- This is the rigid part of a toy-sized driven wheel. Datum: the wheel's mid-plane on its axle, z pointing outboard.
- It goes on a plastic motor shaft of 5.4 mm diameter with two flats 3.7 mm apart. The shaft ends at z = -9 and the gearbox face is at z = -18.1, with two bolt heads on it that rise to z = -15.7 about 22 mm from the axle.
- A soft tyre grips it on a cylinder of radius 24 mm, 22 mm wide and centred on the datum. The tyre needs a side stop up to radius 26 mm at each edge.
- Loads: 10 N upward at the tread, radius 33.5 mm; 3 N sideways in turns; 0.08 N m when the motor stalls.
- Pupils push it on and pull it off by hand, without screws or glue.
- The outboard face is what buyers see.
- 20,000 a year, for indoor use.

At 20,000 a year a mould pays, and ABS is tough enough for a push fit. The tyre's seat lies between two 1.5 mm flanges, which a straight pull can't release, so two slides form it.

The shaft stops 9 mm short of the mid-plane, so the hub reaches inboard to z = -16.5, 1.6 mm from the gearbox. That gives a socket 7.5 mm deep. It is 0.1 mm larger than the shaft, and four small ribs stand in it, each facing pair 0.2 mm closer together than the shaft is thick. They crush on the first push and take up the moulding tolerance; their grip against the 3 N side load is to be tested. The flats carry the stall torque.

Thick plastic would sink and cool slowly, so the wall under the seat is mostly 1.4 to 1.7 mm, the hub is cored beyond the socket, and the five spokes are hollow behind with 1.2 mm side walls. A rib about 1 mm thick runs behind each spoke from hub to barrel. The bowl, cap and dimples are for looks.

CAD program (FreeCAD, mm):

```python
"""Rim."""

import math
import FreeCAD as App
import Part
from FreeCAD import Vector

RIM_R = 26
RIM_W = 25
SEAT_R = 24
FLANGE_T = 1.5
SPOKES, SPOKE_TIP, CROTCH_R, SPOKE_BACK, SPOKE_WALL = 5, 6, 10.3, 7, 1.2
BOWL_R, CAP_R, DIMPLE_R = 9, 4.6, 14.6
HUB_END, HUB_D, SOCKET_DEPTH, SOCKET_PLAY = -16.5, 8, 7.5, 0.1
CRUSH_R, CRUSH_PRESS = 0.45, 0.2  # four crush ribs grip the shaft
SHAFT_D = 5.4
SHAFT_FLATS = 3.7
UP = Vector(0, 0, 1)


def outline(points):
    return Part.Face(Part.makePolygon(points + points[:1]))


def turned(profile, x=0, y=0):
    """Revolves (radius, z) points about an upright axis."""
    return outline([Vector(x + r, y, z) for r, z in profile]).revolve(Vector(x, y, 0), UP, 360)


def flatted(d, flats, z, height):
    box = Part.makeBox(flats, d + 2, height, Vector(-flats / 2, -d / 2 - 1, z))
    return Part.makeCylinder(d / 2, height, Vector(0, 0, z)).common(box)


def lean(height, angle):
    return height * math.tan(math.radians(angle))


def around(shape):
    return [shape.rotated(Vector(0, 0, 0), UP, k * 360 / SPOKES) for k in range(SPOKES)]


def star(z, inset=0):
    half = math.pi / SPOKES
    ray = Vector(math.cos(half), math.sin(half), 0)
    tip = Vector(SEAT_R - 1, SPOKE_TIP / 2, 0)
    side = ray * CROTCH_R - tip
    normal = Vector(side.y, -side.x, 0).normalize()
    reach = normal.dot(tip) - inset

    # the crotch is rounded, and its radius grows with the inset
    radius = 2.5 + inset
    centre = ray * ((reach + radius) / normal.dot(ray))
    root = centre - normal * radius
    middle = centre - ray * radius
    x = tip.x - inset
    y = (reach - normal.x * x) / normal.y

    step = App.Rotation(UP, 360 / SPOKES)
    points = [Vector(x, -y, 0), Vector(x, y, 0), root, middle,
              step.multVec(Vector(root.x, -root.y, 0)), step.multVec(Vector(x, -y, 0))]
    edges = []
    for k in range(SPOKES):
        turn = App.Rotation(UP, k * 360 / SPOKES)
        a, b, c, d, e, f = [turn.multVec(p) + Vector(0, 0, z) for p in points]
        edges += [Part.LineSegment(a, b).toShape(), Part.LineSegment(b, c).toShape(),
                  Part.Arc(c, d, e).toShape(), Part.LineSegment(e, f).toShape()]
    return Part.Wire(edges)


def tapered_star(height, inset=0):
    return Part.makeLoft([star(SPOKE_BACK, inset), star(SPOKE_BACK + height, inset + lean(height, 2))], True, True)


face, seat_z = RIM_W / 2, RIM_W / 2 - FLANGE_T

# behind the spokes
hollow = tapered_star(4, SPOKE_WALL).common(
    turned([(6.2, SPOKE_BACK), (9.8, 10.4), (20.5, 9.4), (20.6, SPOKE_BACK)]))

rib = outline([Vector(x, -1, z) for x, z in
               [(3, -3), (23, 5), (23, 9.6), (10, 10.8), (6.3, 7.5), (3, 7.5)]]).extrude(Vector(0, 2, 0))
rib = rib.common(outline([Vector(0, y, z) for y, z in
                          [(-0.46, -3), (0.46, -3), (0.62, 11), (-0.62, 11)]]).extrude(Vector(RIM_R, 0, 0)))

# five-spoke star, with the bowl and its cap
rim = tapered_star(face - SPOKE_BACK).common(turned([
    (0, SPOKE_BACK), (SEAT_R, SPOKE_BACK), (SEAT_R, face - 1.8), (BOWL_R, face - 0.5), (BOWL_R - 1.1, face - 2.4), (CAP_R + 1, face - 3.9),
    (CAP_R, face - 3.9), (CAP_R - 0.1, face - 3), (CAP_R - 0.5, face - 2.7), (0, face - 2.7)]))
rim = rim.cut(hollow)

# barrel with its stepped lip, ledge and two flanges
barrel = turned([
    (RIM_R, face - 0.3), (RIM_R - 0.3, face), (24.7, face), (24.4, face - 0.5), (22.9, face - 0.5), (22.5, face - 0.9), (22.3, 8.6),
    (20.7, 8.5), (20.6, SPOKE_BACK), (22.3, SPOKE_BACK), (22.6, -face), (RIM_R, -face), (RIM_R, -seat_z - 0.1), (SEAT_R, -seat_z),
    (SEAT_R, seat_z), (RIM_R, seat_z + 0.1)])
rim = rim.fuse(barrel).removeSplitter()
rim = rim.fuse(around(rib)).removeSplitter()
rim = rim.cut(around(Part.makeSphere(1.4, Vector(DIMPLE_R, 0, face + 0.1))))
rim = rim.fuse(around(Part.makeCone(0.6, 0.45, 1.2, Vector(CAP_R + 1.6, 0, face - 3.6 - 0.6)))).removeSplitter()

# hub for the TT motor's shaft, 5.4 with flats 3.7 apart
hub = turned([(0, HUB_END), (HUB_D / 2, HUB_END), (HUB_D / 2 + lean(SPOKE_BACK - HUB_END, 0.6), SPOKE_BACK), (0, SPOKE_BACK)])
rim = rim.fuse(hub).removeSplitter()
rim = rim.cut(flatted(SHAFT_D + SOCKET_PLAY, SHAFT_FLATS + SOCKET_PLAY, HUB_END, SOCKET_DEPTH))
mouth = [e for e in rim.Edges if e.BoundBox.ZMax < HUB_END + 0.01 and e.BoundBox.XLength < HUB_D - 1]
rim = rim.makeChamfer(0.4, mouth)
floor = HUB_END + SOCKET_DEPTH
rim = rim.cut(turned([(0, floor), (1.7, floor), (1.5, face - 4.3), (0, face - 4.3)]))
crush = [(0, HUB_END + 0.6), (CRUSH_R - 0.2, HUB_END + 0.6), (CRUSH_R, HUB_END + 2), (CRUSH_R, floor), (0, floor)]
for s in (1, -1):
    rim = rim.fuse([turned(crush, s * ((SHAFT_FLATS - CRUSH_PRESS) / 2 + CRUSH_R), 0),
                    turned(crush, 0, s * ((SHAFT_D - CRUSH_PRESS) / 2 + CRUSH_R))]).removeSplitter()

result = rim
Part.show(result)
```
